The entry door of our air shower has an overhead closer on its outer face, and the leaf's top rail has to carry it.

Work from the leaf's hinge edge, its top edge and its outer face. The leaf is 688 wide and 40 thick. Both uprights are 50 wide tubes with ends cut at 45°; the window starts 50 below the top edge. The closer fixes with four M5 screws on a 132 x 19 pattern, centred 146.5 from the hinge edge and 25 down. It turns the leaf with about 13 N m. Two 2.9 mm tapping screws for the glazing bead enter the rail's lower edge, 7.5 behind the outer face, 180 either side of the middle. There is no access to the inside once the leaf is welded. Closers get replaced in service, so the threads must last. Finish to suit daily wiping; 300 a year.

The rail continues the uprights round the corner, so it is the same kind of closed section: 50 x 40 tube in 304, wall 1.2, 688 long and sawn at 45° at both ends. Closed, welded mitres keep wiping fluid out of the leaf.

The closer's torque is a small load for the screws. 13 N m across a pattern 132 long is about 98 N, or 49 N on each of two screws. What matters is the thread, as a 1.2 wall holds barely one and a half turns of M5. The four holes are therefore 7 mm, for stainless rivet nuts. These are set from outside, which suits a tube that nobody can reach into, and they survive a change of closer.

Two 2.3 holes in the lower edge are cores for the bead's tapping screws. The holes are drilled in a single wall, and the welded leaf is polished as a whole.

The part in build123d (millimetres):

```python
"""Entry top rail. It lies along z: x runs down from the leaf's top edge, y inward from its outer face,
and z toward the lock from the middle of the leaf's width, so that the hinge edge is at z = -344."""

from build123d import *

PASSAGE = 800
T = 1.2
FRAME_DEPTH = 70
CORE = {2.9: 2.3, 3: 2.5, 4.2: 3.3, 6: 5}  # for taps and tapping screws
RIVET_NUTS = {3: (5, 9), 5: (7, 12)}  # shank, length as set
FRAME_FACE = 50
LEAF_WIDTH = 688
LEAF = 40
STILE, MID_RAIL, TUBE_R, HINGE_GAP = 50, 100, 2, 7
HINGE_X = FRAME_FACE + HINGE_GAP / 2 - PASSAGE / 2
LEAF_X = HINGE_X + HINGE_GAP / 2 + LEAF_WIDTH / 2
BEAD_DEPTH = 15
SHORT_BEAD_SCREWS = (-180, 180)
RAIL_BEAD_HOLES = [(STILE, BEAD_DEPTH / 2, z) for z in SHORT_BEAD_SCREWS]
PINION_X = 150
CLOSER_SCREWS = [(x, z) for x in (-66, 66) for z in (-9.5, 9.5)]  # 132 x 19


def aim(point, way):
    """The place at a point whose z looks that way."""
    return Plane(origin=point, z_dir=way).location


def holes(d, way, points, depth=4):
    with Locations(*(aim(p, way) for p in points)):
        Hole(d / 2, depth)


X = Vector(1, 0, 0)
Y = Vector(0, 1, 0)


def member(section, length):
    """A length of section along z, mitred at both ends."""
    with BuildPart() as part:
        extrude(section, length / 2, both=True)
        with BuildSketch(Plane.XZ):
            Polygon((0, -length / 2), (MID_RAIL, MID_RAIL - length / 2), (MID_RAIL, length / 2 - MID_RAIL), (0, length / 2), align=None)
        extrude(amount=2 * FRAME_DEPTH, both=True, mode=Mode.INTERSECT)
    return part.part


def tube(width, depth, wall=T, radius=TUBE_R):
    with BuildSketch() as section:
        with Locations((width / 2, depth / 2)):
            RectangleRounded(width, depth, radius)
            RectangleRounded(width - 2 * wall, depth - 2 * wall, radius - wall, mode=Mode.SUBTRACT)
    return section.sketch


def make_bottom_rail():
    with BuildPart() as part:
        add(member(tube(STILE, LEAF), LEAF_WIDTH))
        holes(CORE[2.9], X, RAIL_BEAD_HOLES)
    return part.part


def closer_holes(hand):
    return [(STILE / 2 + z, 0, hand * (HINGE_X + PINION_X - LEAF_X + x)) for x, z in CLOSER_SCREWS]


hand = 1

with BuildPart() as part:
    add(make_bottom_rail())
    holes(RIVET_NUTS[5][0], Y, closer_holes(hand))

result = part.part
```
